In this hand pump the piston stands still, a cylinder is drawn up over it, and the oil leaves through its middle. Zero is the lower face of the boss above it.

- Boss: 11 mm across, tapped M8 × 1 to 11 mm deep.
- Outlet valve: a 5 mm ball sits on the piston's upper end. The boss stops the ball's centre at +12 mm. It needs at least 1.5 mm of lift.
- Cylinder: 9 mm bore, 10 mm outside. Its mouth is at −22 mm at rest, and the piston must stop it at −10 mm.
- Return spring: 8 mm outside, 6.6 mm inside, 9.8 mm long when solid. It pushes up on the piston's lower end. Its own foot rises from −76.5 to −64.5 mm.
- Load: 70 N on the cylinder, pulling 12.5 mm beside the axis.
- Leakage at 1.5 bar with 30 mPa·s oil: under 5% of a 0.76 ml stroke lasting one second, at nominal sizes.
- Everything must pass a 17 mm opening. 50,000 a year.

Free-cutting brass C360 suits a turned part that slides in oil, and 10 mm hexagon bar gives spanner flats without milling.

The sliding part is 8.96 mm across and 32 mm long. It has 0.04 mm of play and overlaps the cylinder by 20 mm at rest. At 1.5 bar about 5 mm³/s leaks past, or some 12 mm³/s if it lies to one side, under 2% of a stroke. The long overlap also keeps the off-centre pull from jamming it.

A 10 mm length of hexagon stays between slide and thread. Its lower face stops the cylinder at −10 mm. The spring then still has 22.5 mm, far from solid.

The M8 × 1 stud is 9 mm long with a 6.5 mm relief at its root. The side pull of 70 × 12.5 = 875 N·mm gives about 34 MPa there.

A 4.5 mm passage runs up from below and narrows to 3 mm. It ends in a 90° cone, 5.5 mm wide at the top, on which the ball seats. From there the ball can lift 2.2 mm.

CAD program (CadQuery, mm):

```python
"""Piston, upright. Its lower end is at z = 0, so the boss's lower face, the brief's zero, is at z = 42."""

from math import cos, radians, tan
import cadquery as cq

edge_break = 0.3
bore = 9
bore_play = 0.04
seat_d = 3
drill_slope = tan(radians(31))
pump_thread = 8
piston_af, grip_l, slide_l, stud_l = 10, 10, 32, 9
relief_d, relief_l, cup_d, way_d, way_l = 6.5, 2, 5.5, 4.5, 32


def turned(*points):
    """A solid about z from its (diameter, z) corners."""
    return (
        cq.Workplane("XZ")
        .polyline([(d / 2, z) for d, z in points])
        .close()
        .revolve(360, (0, 0, 0), (0, 1, 0))
    )


d, shoulder, top = bore - bore_play, slide_l + grip_l, slide_l + grip_l + stud_l
hexagon = cq.Workplane("XY").polygon(6, piston_af / cos(radians(30))).extrude(top)
piston = turned(
    (seat_d, way_l + (way_d - seat_d) / 2 * drill_slope), (way_d, way_l), (way_d, 0),
    (d - 2 * edge_break, 0), (d, edge_break), (d, slide_l), (2 * piston_af, slide_l), (2 * piston_af, shoulder),
    (relief_d, shoulder), (relief_d, shoulder + relief_l), (pump_thread, shoulder + relief_l),
    (pump_thread, top - (pump_thread - relief_d) / 2), (relief_d, top), (cup_d, top), (seat_d, top - (cup_d - seat_d) / 2),
).intersect(hexagon)

result = piston
```
